The wearer of a powered hand swings its thumb by hand through 68 degrees about a 3 mm shaft, on a bracket that fits between faces 10.5 and 19.5 mm from the wrist face. From that face and the shaft's axis, the thumb bends on a 3 mm axle 17 mm along and 23 mm out, between cheeks 10.4 mm apart; a 5 mm barrel nut, on a 3 mm spindle that runs on through the fork, pushes with 265 N at 11 mm beyond that axle, 18 degrees off square, and a 1.5 mm thick link hangs on a 1.5 mm pin 3.7 mm beyond it. A sprung plunger with a 6.1 mm head and 3.1 mm stem acts at 8 mm radius toward the wrist with up to about 125 N, a 3 x 2 mm magnet rides at 14 mm, and the end stops are a set screw 14.5 mm along and a chassis ledge. Dust is kept out; 200 are made yearly.

One piece has to join two crossed axes, so I mill it from 7075: a hub on the swing shaft, and an arm that ends in a fork for the nut.

The hub is 8.8 mm long and leaves 0.1 mm at each face. The arm is 10 mm wide and runs between the cheeks with 0.2 mm on each side. A 3.6 mm gap splits its outer end for the link and for the spindle, which has 0.3 mm on each side. The fork leans 18 degrees, and its 5.04 mm slot leaves the nut just enough play to slide as the thumb bends.

A stepped bore holds the plunger and its springs, and a pocket in the far face takes the magnet. On the hub, a tail meets the set screw at one end of the swing and a lug lands on the ledge at the other. The bores along the shaft are cut first, then, in the same clamping on an indexing head, the fork's slot and cross holes right through from one side, so that the axes stay square.

The model, in build123d:

```python
"""Thumb bracket. The shaft's axis is x, from the wrist face; out is -z.
SWING_AT, RIB_Z, TAIL_Y, TAIL_Z and STOP_WALL are measured from the hand's own axis."""

import cmath
import math
from build123d import *

AXLE_D = 3
PIN_D = 1.5
RUN, SLIP = 0.04, 0.02                  # running play, and the play of an axle in its seats
DOWEL_PRESS = 0.015
LEAD_IN = 0.3
FOOT_FACE = 9.5
POST_X = 19.5
RIB_Z = -1.5
CORNER = 3.2
SWING_AT, LATERAL, OPPOSED = (0, 7, 4), 14, 82
PIVOT = 17 - 23j
THUMB_GRIPS = 18
THUMB_AXIS = -11
THUMB_ANCHOR, BRACKET_HALF, BRACKET_GAP, GAP_Z = -3.7j, 5, 1.8, -20.5
BARREL_D = 5
DETENT_R = 8
DETENT_T = 1
MAGNET_R = 14
PLUNGER_D = 6.2
STEM_D = 3.2
LIFT = 0.6
PLUNGER_HEAD = 3.2
STACK = 4.6
ADJUSTER_X = 14.5
TAIL_Y = 11.5
TAIL_Z = -6
STOP_WALL = (12.3, 16.2)
TAIL_HALF, HUB_RELIEF, RELIEF_AT = 3, 4.2, 142  # beside the tail a flat on the hub clears the corners of the tail's pocket


def turn(degrees):
    return cmath.rect(1, math.radians(degrees))


def uv(p):
    return p.real, p.imag


def at(p, flexion=0):
    """A place in the plane of a linkage, turned toward the palm."""
    return Pos(p.real, 0, p.imag) * Rot(Y=-flexion)


def outline(points):
    """A face through corners (u, v) or (u, v, radius)."""
    corners, runs = [complex(*p[:2]) for p in points], []
    for k, (p, c) in enumerate(zip(points, corners)):
        a, b = corners[k - 1] - c, corners[(k + 1) % len(corners)] - c
        a, b, r = a / abs(a), b / abs(b), p[2] if len(p) > 2 else 0
        half = abs(cmath.phase(a / b)) / 2
        runs.append([c + a * r / math.tan(half), c + (a + b) / abs(a + b) * r * (1 / math.sin(half) - 1), c + b * r / math.tan(half)] if r else [c])
    edges = []
    for run, after in zip(runs, runs[1:] + runs[:1]):
        if len(run) == 3:
            edges.append(Edge.make_three_point_arc(*map(uv, run)))
        if abs(after[0] - run[-1]) > 1e-6:
            edges.append(Edge.make_line(uv(run[-1]), uv(after[0])))
    face = Face(Wire(edges))
    return face if face.normal_at().Z > 0 else -face


def oblong(u0, u1, v0, v1, r=0):
    return outline([(u0, v0, r), (u1, v0, r), (u1, v1, r), (u0, v1, r)])


def disc(d, centre=0j):
    return Pos(*uv(centre)) * Face(Wire.make_circle(d / 2))


def along_x(face, x0, x1):
    """The prism of a face drawn in (y, z); along_y takes (x, z), along_z (x, y)."""
    return Solid.extrude(Plane.YZ.offset(x0) * face, (x1 - x0, 0, 0))


def along_y(face, y0, y1):
    return Solid.extrude(Plane.XZ.offset(-y0) * face, (0, y1 - y0, 0))


def along_z(face, z0, z1):
    return Solid.extrude(Plane.XY.offset(z0) * face, (0, 0, z1 - z0))


def across(face, half):
    return along_y(face, -half, half)


def turned(profile):
    """The solid of a profile (radius, z) about Z."""
    return Solid.revolve(Plane.XZ * outline(profile), 360, Axis.Z)


def lead_in(d):
    """The chamfer at the mouth of a bore that goes down from z = 0."""
    return turned([(0, -d / 2 - LEAD_IN), (d / 2 + LEAD_IN + 0.1, 0.1), (0, 0.1)])


X_WAY, Y_WAY, FLIP = Rot(Y=90), Rot(X=-90), Rot(X=180)  # a round piece's z laid along x, y and -z
FORK = at(PIVOT, -THUMB_GRIPS)  # the bracket's fork stands square to the thumb where it grips
HUB_X, HUB_END, PLUNGER_X = FOOT_FACE + DETENT_T + 0.1, POST_X - 0.1, FOOT_FACE + DETENT_T - LIFT
STACK_X = PLUNGER_X + PLUNGER_HEAD
CUT, KEEP = Mode.SUBTRACT, Mode.INTERSECT


def swing_point(degrees, r):
    return complex(*SWING_AT[1:]) + r * turn(degrees)


def bracket_side():
    horn = lambda x, z, r=0: (*uv(PIVOT + complex(x, z) * turn(-THUMB_GRIPS)), r)
    slot, tip = BARREL_D / 2 + 0.02, THUMB_AXIS - 2.5
    tail = [(HUB_END, 4), (ADJUSTER_X + TAIL_HALF, 4), (ADJUSTER_X + TAIL_HALF, 12), (ADJUSTER_X - TAIL_HALF, 12), (ADJUSTER_X - TAIL_HALF, 4), (HUB_X, 4)]
    return outline([(HUB_X, -26, 3), horn(-4.5, tip, 0.8), horn(-slot, tip, 0.4), horn(-slot, THUMB_AXIS + slot + 0.1, slot), horn(slot, THUMB_AXIS + slot + 0.1, slot),
                    horn(slot, tip, 0.3), horn(3.4, tip, 0.4), horn(4.3, THUMB_AXIS, 3), horn(4.3, 1.5, 3), (HUB_END, -18, 3), *tail])


def bracket_end():
    """Seen along the swing shaft: the hub, its tail that meets the adjuster when opposed, and its lug that lands on the chassis when lateral."""
    seen = lambda degrees, y, z, r=0: (*uv((complex(y, z) - swing_point(0, 0)) * turn(-degrees - 90)), r)
    return outline([(-BRACKET_HALF, -40), (BRACKET_HALF, -40), (BRACKET_HALF, 1, 4), seen(OPPOSED, TAIL_Y - 3, TAIL_Z), seen(OPPOSED, TAIL_Y, TAIL_Z),
                    seen(OPPOSED, TAIL_Y, 1.5, CORNER), seen(LATERAL, STOP_WALL[0] + 0.3, RIB_Z), seen(LATERAL, STOP_WALL[1] - 1, RIB_Z), (-BRACKET_HALF, -11.5, CORNER)])


with BuildPart() as part:
    extrude(Plane.XZ * bracket_side(), 9, both=True)
    extrude(Plane.YZ * bracket_end(), 30, mode=KEEP)
    add([along_x(Rot(Z=RELIEF_AT) * oblong(HUB_RELIEF, 12, -6, 6), ADJUSTER_X + s * TAIL_HALF, ADJUSTER_X + s * 9) for s in (1, -1)], mode=CUT)
    add(along_z(oblong(0, 30, -BRACKET_GAP, BRACKET_GAP), GAP_Z, -40), mode=CUT)
    add([FORK * across(disc(AXLE_D - SLIP + RUN), 9), FORK * across(disc(PIN_D - DOWEL_PRESS, THUMB_ANCHOR), 9)], mode=CUT)
    extrude(Plane.YZ * disc(AXLE_D + RUN), 30, mode=CUT)
    add([Pos(X=HUB_X) * X_WAY * FLIP * lead_in(AXLE_D), FORK * Y_WAY * Pos(Z=BRACKET_HALF) * lead_in(AXLE_D)], mode=CUT)
    extrude(Plane.YZ * disc(STEM_D, -DETENT_R * 1j), 30, mode=CUT)
    extrude(Plane.YZ * disc(PLUNGER_D, -DETENT_R * 1j), STACK_X + STACK, mode=CUT)
    add(along_x(disc(3.1, -MAGNET_R * 1j), HUB_END - 2, 30), mode=CUT)

result = part.part
```
